- Connects a driven cart wheel to its axle.
- Datum: outer face of the wheel bearing's inner ring, which is 47 mm in diameter there. Distances run outward.
- Axle: 35.01 mm ground, with a 10 × 8 key, 22 mm long. Its 40 mm head begins at 24 mm and clamps the hub against the bearing.
- Rim: a 10 mm web with a 60 mm bore; its back face lies at 14 mm. Four M6 screws come from outside, on a 78 mm circle. Behind the web the rim is open to 108 mm.
- A fixed bearing housing, 100 mm in diameter, ends at 5 mm.
- Load: 4.4 kN radial at 13.5 mm, and 120 N m of drive.
- Worn rims are changed with the axle in place.
- 800 a year.

The rim must come off alone, so the hub stays on the axle and offers it a flange and a spigot. The flange is 92 mm across and 8 mm thick, from 6 to 14 mm; that leaves 1 mm to the fixed housing. Its four M6 threads go right through. The 59.94 mm spigot centres the rim, so the screws only clamp and drive.

A 46 mm nose reaches back and touches only the bearing's inner ring. The bore is 24 mm long and its middle lies 1.5 mm from the wheel load, so the load hardly tilts the hub. It is ground to 34.97 mm for a press fit, and the keyway carries the torque. A 40.5 mm counterbore takes the axle's head.

All of this is round about one axis, so the hub is turned from C45 bar; the keyway is broached and the outside painted. The spigot, the flange's outer face, the threads and the end of the nose stay bare: a coat of 0.05 mm would add 0.1 mm to a spigot that has 0.06 mm of play in the rim.

The model, in CadQuery:

```python
"""Aisle hub. Z runs outward; the brief's datum, the outer face of the bearing's inner ring, lies at z = 28."""

import cadquery as cq

LEAD = 0.5  # lead-in chamfer of bores and shaft ends
SEAT_FIT = 0.01
KEY_WIDTH, KEY_HEIGHT, KEY_DEPTH = 10, 8, 5  # DIN 6885; depth is the shaft's keyway
KEY_TOP_PLAY = 0.3
B6207_BORE, B6207_WIDTH, B6207_RING = 35, 17, 47
HALF_LENGTH = 582
DISH_DEEP = 14
AISLE_WEB = 10
AISLE_PCD = 78
CAP_D = 60
CAP_PROUD = 3
HUB_FLANGE_D = 92
HUB_FLANGE_T = 8
WHEEL_BEARING = 11
AISLE_HEAD_D, AISLE_HEAD_T = 40, 4
CARRIER_Y = 516  # from the cart's middle to z = 0
WEB_FACE = HALF_LENGTH - DISH_DEEP - CARRIER_Y


def keyway_top(bore):
    return bore / 2 - KEY_DEPTH + KEY_HEIGHT + KEY_TOP_PLAY


def keyway(bore, length=400):
    """Keyway of a hub along Z, on the +X side."""
    return cq.Workplane("XY").box(keyway_top(bore), KEY_WIDTH, length, centered=(False, True, True))


HUB_SEAT = WEB_FACE - AISLE_WEB
CAP_FACE = WEB_FACE + CAP_PROUD
WHEEL_BEARING_END = WHEEL_BEARING + B6207_WIDTH
AISLE_HEAD_Z = CAP_FACE + 1 - AISLE_HEAD_T
AISLE_SEAT = B6207_BORE + SEAT_FIT
AISLE_HUB_BORE = AISLE_SEAT - 0.04  # both ground; the hub is keyed, and shut in between the axle's head and the bearing

# Flange, with the bearing's shoulder below and the cap's spigot above
piece = (
    cq.Workplane("XY", origin=(0, 0, HUB_SEAT - HUB_FLANGE_T))
    .circle(HUB_FLANGE_D / 2)
    .extrude(HUB_FLANGE_T)
    .edges("%CIRCLE")
    .chamfer(LEAD)
    .faces("<Z")
    .workplane()
    .circle((B6207_RING - 1) / 2)
    .extrude(HUB_SEAT - HUB_FLANGE_T - WHEEL_BEARING_END)
    .faces(">Z")
    .workplane()
    .circle((CAP_D - 0.06) / 2)
    .extrude(CAP_FACE - HUB_SEAT)
    .faces("<Z or >Z")
    .edges()
    .chamfer(LEAD)
)

# Bore, with the recess for the axle's head
piece = (
    piece.faces(">Z")
    .workplane()
    .cboreHole(AISLE_HUB_BORE, AISLE_HEAD_D + 0.5, CAP_FACE - AISLE_HEAD_Z)
    .edges("%CIRCLE")
    .edges(cq.selectors.RadiusNthSelector(0))
    .chamfer(LEAD)
    .faces(">Z")
    .edges(cq.selectors.RadiusNthSelector(0))
    .chamfer(LEAD)
)

piece = piece.cut(keyway(B6207_BORE))

# M6 holes through the flange
aisle_hub_holes = (
    cq.Workplane("XY", origin=(0, 0, HUB_SEAT))
    .polarArray(AISLE_PCD / 2, 0, 360, 4)
    .circle(6 / 2)
    .extrude(-HUB_FLANGE_T)
)

result = piece.cut(aisle_hub_holes)
```
